- Upper or lower half of one elevator panel on an underwater vehicle. Two panels, port and starboard, turn together on one stock.
- Datum: the stock's axis and the vehicle's centre plane.
- The halves close round a 20 mm steel stock and a 7.94 mm steel spar, whose axis lies 60 mm behind the stock's. Both rods run through the full span.
- Inboard, each panel meets the face of a steel horn at 6.35 mm from the centre plane. Outboard, a bearing flange stands at 374.85 mm and must not rub.
- A propeller shaft ends 49 mm ahead of the stock's axis; the panel must clear it at every angle.
- Travel is 25 degrees each way. Each panel takes up to 250 N from the propeller stream, with little torque on the stock.
- The two panels together need at least 0.1 m² of area.
- Sea water to 600 m. 12 pieces a year.

Low torque means putting the stock near the centre of lift, at a quarter of the chord. With a 160 mm chord the leading edge lies 40 mm ahead of the axis, which clears the propeller shaft by 9 mm. The span is 367.5 mm, 1 mm short of the bearing flange. Two panels then make 0.118 m².

The section is symmetrical and constant along the span. One piece therefore serves as upper or lower half, on either side.

It is milled from ASA plate, which does not corrode and is nearly weightless in water. The flat face is the glue joint. Grooves of 20.1 and 8 mm take the rods with a thin film of adhesive; the steel carries the bending, and the spar stops the panel from slipping round the stock.

The half is 13 mm thick at its crown, which leaves 3 mm over the stock. Its edges end in 3 mm lands, because a feathered edge would break under the cutter.

The part in CadQuery (millimetres):

```python
"""Elevator half, drawn on its glued face: X forward from the stock's axis, Z up.
Y runs to port from the middle of the span, which lies 190.1 mm from the vehicle's centre plane."""

import cadquery as cq

PLATE = 12.7
BOOM_Y = 370
FOIL = ((0, 0), (0.1, 0.1), (0.55, 0.07), (1, 0))
FOIL_LAND = 3  # the edges are left blunt for the mill
ELEVATOR_EDGE = (40, 160)
STOCK_D = 20
SPAR_X = -60
HORN_T = PLATE
TAIL_Y = BOOM_Y + PLATE / 2  # inner face of a tail plate
TAIL_BUSH = (STOCK_D, 23, 16.5, 30, 1.5)  # bore, outside, length, flange and its thickness
ELEVATOR_TIP_Y = TAIL_Y - TAIL_BUSH[-1] - 1


def upright(y):
    """A fore-and-aft plane, drawn in x and z; what is extruded from it grows to starboard."""
    return cq.Workplane("XZ", origin=(0, y, 0))


def foil_section(y, lead, chord):
    """The upper half of a foil, with its leading edge at x = lead."""
    return (
        upright(y)
        .bezier([(lead - u * chord, FOIL_LAND + v * chord) for u, v in FOIL])
        .lineTo(lead - chord, 0)
        .lineTo(lead, 0)
        .close()
    )


ELEVATOR_SPAN = ELEVATOR_TIP_Y - HORN_T / 2
ELEVATOR_GROOVES = ((0, STOCK_D + 0.1), (SPAR_X, 8))  # x and diameter

half = foil_section(ELEVATOR_SPAN / 2, *ELEVATOR_EDGE).extrude(ELEVATOR_SPAN)
for x, d in ELEVATOR_GROOVES:
    half = half.cut(upright(ELEVATOR_SPAN / 2).center(x, 0).circle(d / 2).extrude(ELEVATOR_SPAN))

result = half
```
